Two matched 7205 angular-contact bearings (25 × 52 × 15) sit back to back in a 52 mm bore and form a pivot without play. This ring keeps their outer rings 34 mm apart. Inside it a second spacer, 32 mm in outside diameter, turns with the shaft and separates the inner rings. The bearings get their preload only if both spacers have the same length to within a few micrometres. A screwed retainer presses the stack together with up to 8 kN. The ring must slide into the bore by hand and touch nothing that turns. The bearings are sealed, but damp can reach the bore. Each robot has two such pivots: four rings a year.

Equal length matters more than any other size. The ring is turned from thick C45 tube with 0.15 mm of stock on each face, then ground to 34 mm on the same chuck, in the same load, as its inner spacer. Any error of the grinder is then common to both.

The outside is 51.8 mm, 0.2 mm under the bore. The 45 mm bore leaves 6.5 mm all round to the turning spacer and keeps the ring on the bearings' outer rings.

After 0.5 mm chamfers, about 365 mm² of face remains. The bearings' outer rings have 1 mm corners of their own and touch about 300 mm² of it, so 8 kN presses with 27 MPa. That is little for plain C45, and no hardening is needed. Oil keeps rust off.

The part in CadQuery (millimetres):

```python
"""Outer spacer."""

import cadquery as cq

LEAD_IN = 0.5

BEARING = (25, 52, 15)
BEARING_GAP = 34

bore = 45
outside = BEARING[1] - 0.2
length = BEARING_GAP

result = (
    cq.Workplane("XZ")
    .circle(outside / 2)
    .circle(bore / 2)
    .extrude(-length)
    .faces("<Y or >Y")
    .edges()
    .chamfer(LEAD_IN)
)
```
